Three small servo motors on each robot have a connection box closed by a flat lid. Keep dust and oil mist out of the joint.

Seen from the motor's centre line, the box is a 106 mm square with its corners cut off 25 mm along each side, and with the resulting edges rounded to 10 mm. Its rim is 9 mm wide. The lid overhangs the box by 1.5 mm all round. Four M4 screws stand at (±19.1, ±48.5) mm. The lid stops 0.8 mm above the rim. Nothing passes through the lid, and the wiring stays below the rim. That makes 4,500 a year.

A 1 mm NBR sheet in a 0.8 mm gap is squeezed by 20 %. It is flat, so it is die cut.

I leave the sheet whole instead of cutting out the middle. The screws stand in the middle of the 9 mm rim, so a frame would have only 2.25 mm of rubber inside each 4.5 mm hole. It could stretch and tear in handling. Since nothing passes through the lid, a full sheet costs no function and lies flat by itself.

The outline matches the lid, 109 mm across, so the two line up by eye at the edge. The four holes are its only openings, and each is closed by its screw.

The part in CadQuery (millimetres):

```python
"""Small lid gasket."""

import math
import cadquery as cq

CLEAR = {4: 4.5}
GASKET_T = 1
BODY = 106
NOTCH = 25
BOX_WALL = 8
CORNER_R = 10
MORE = 1.5  # the gasket's outline is grown by this all round

size = BODY + 2 * MORE
notch = NOTCH + (2 - math.sqrt(2)) * MORE

result = (
    cq.Workplane("XY")
    .box(size, size, GASKET_T, centered=(True, True, False))
    .edges("|Z")
    .chamfer(notch)
    .edges("|Z")
    .fillet(CORNER_R + MORE)
    .faces(">Z")
    .workplane(origin=(0, 0, GASKET_T))
    .rarray(0.36 * BODY, BODY - BOX_WALL - 1, 2, 2)
    .hole(CLEAR[4])
)
```
